- When a drone's arm is locked, the nose of an over-centre lever presses on this part. It also sets the locking force.
- Lever nose: aluminium, radius 5 mm. Shut, its surface stands 3.5 mm in front of the guide's face.
- Guide: a sprung steel sleeve with an M6 thread right through its 15 mm length and a 20 mm flange in front.
- Behind the guide a 1 mm washer and a 3.2 mm nut go on the same thread; they hold the guide in and keep the setting.
- With the joint shut, the hinge's other half lies 20.5 mm behind the guide's face.
- Setting range: 1 mm in or out, with a spanner.
- Force: 1,350 N when shut, 1.2 mm to one side of the stud's axis. The nose slides across to the other side at every opening; it bends the stud most at 3.7 mm off the axis, with 940 N left.
- Rain, fertiliser, grit.
- Links to either side leave 34 mm.
- 8,000 a year.

A hexagon head on an M6 stud is pad and adjuster in one. Sawn from hexagon bar, it needs only turning and threading.

The head is 18 mm across flats, so the nose bears on a line at least 18 mm long. With a 5 mm radius and aluminium on steel, the peak pressure is √(75 N/mm × 58,500 MPa / (π × 5 mm)) ≈ 530 MPa. The nose also slides, so I use 420 stainless hardened to 48 HRC and passivated.

The head is 2.5 mm thick and stands 1 mm off the guide, which makes up the 3.5 mm and leaves 1 mm to screw in. All the force therefore passes the neck: 1,350 N / 17.3 mm² = 78 MPa. Bending adds more, and most during opening, when friction of 0.2 also drags on the head, 4 mm above the neck's end: 940 N × (3.7 mm + 0.2 × 4 mm) / 10.2 mm³ + 940 N / 17.3 mm² ≈ 470 MPa. The hardened steel yields at about 1,300 MPa. This neck, 4.7 mm across and 1.5 mm long, ends the thread short of the head, so the head can be screwed right down.

The stud is 21.5 mm long: guide, washer, nut, 0.3 mm to spare, and the 2 mm gap under the head when it is screwed right out. A 20.5 mm stud would then end 0.7 mm inside the nut, and screwed in 1 mm, even that would touch the hinge's other half. Mine reaches that half's face at the middle setting and 1 mm past it when screwed in, so I ask the designer of the other half for a hole 8 mm across and 2 mm deep opposite the stud's end. The stud can't be used without it.

The model, in build123d:

```python
"""Lock anvil: z = 0 is the underside of the head, 1 mm in front of the guide's face; the stud runs along +z into the guide."""

import math
from build123d import *

LEDGE = 13.5
ANVIL_FLATS, ANVIL_T, ANVIL_SET = 18, 2.5, 1  # the pad under the lever's nose screws this far in or out of its guide, to set the lever's force
ANVIL_FLANGE = 2
SPRING_H, ANVIL_LIFT, ANVIL_WELL = 5, 1, (16, 6.5)  # four disc springs, 6.2 high when free, close the joint with 1350 N
ANVIL_L = LEDGE + SPRING_H - ANVIL_WELL[1] + ANVIL_LIFT  # the guide's length behind its flange; with the lock shut it stands 1 mm out of the back of its hole, so that the nut is tightened on it and leaves the springs free
ANVIL_WASHER, ANVIL_NUT = 1, 3.2
ANVIL_STUD = 2 * ANVIL_SET + ANVIL_FLANGE + ANVIL_L + ANVIL_WASHER + ANVIL_NUT + 0.3  # goes right through the nut even when screwed out; the hinge's other half needs a hole for its end


def polar(r, angle):
    return r * math.cos(math.radians(angle)), r * math.sin(math.radians(angle))


def around(r, count, start=0):
    return [polar(r, start + 360 * k / count) for k in range(count)]


def outline(points, r=0):
    """A polygon with rounded corners; a third number gives a corner its own radius."""
    if sum(p[0] * q[1] - p[1] * q[0] for p, q in zip(points, [*points[1:], points[0]])) < 0:
        points = points[::-1]
    face = Face(Wire.make_polygon([(*p[:2], 0) for p in points]))
    for p in points:
        if radius := p[2] if len(p) > 2 else r:
            face = face.fillet_2d(radius, [face.vertices().sort_by_distance((*p[:2], 0))[0]])
    return face


def hexagon(flats):
    return outline(around(flats / math.sqrt(3), 6))


def pad(sketch, z0, z1, draft=0, mode=Mode.ADD, on=Plane.XY):
    """Extrudes a sketch on a plane from z0 to z1; draft narrows it toward z1."""
    solids = [Solid.extrude(face, (0, 0, abs(z1 - z0))) for face in sketch.faces()]
    if draft:
        solids = [s.draft(s.faces().sort_by(Axis.Z)[1:-1], Plane.XY, draft) for s in solids]
    return add([on.location * Pos(0, 0, z0) * (s if z1 > z0 else s.mirror(Plane.XY)) for s in solids], mode=mode)


def turned(points, r=0, mode=Mode.ADD, on=Plane.XY):
    """Revolves an outline of (radius, height) about the plane's normal."""
    return add(on.location * Solid.revolve(Plane.XZ * outline(points, r), 360, Axis.Z), mode=mode)


ANVIL_RELIEF = (4.7, 1.5)

neck, wide = ANVIL_RELIEF[0] / 2, ANVIL_RELIEF[1]
with BuildPart() as anvil:
    pad(hexagon(ANVIL_FLATS), -ANVIL_T, 0)
    turned([(0, 0), (neck, 0), (neck, wide), (3, wide), (3, ANVIL_STUD - 0.4), (2.6, ANVIL_STUD), (0, ANVIL_STUD)])  # M6

result = anvil.part
```
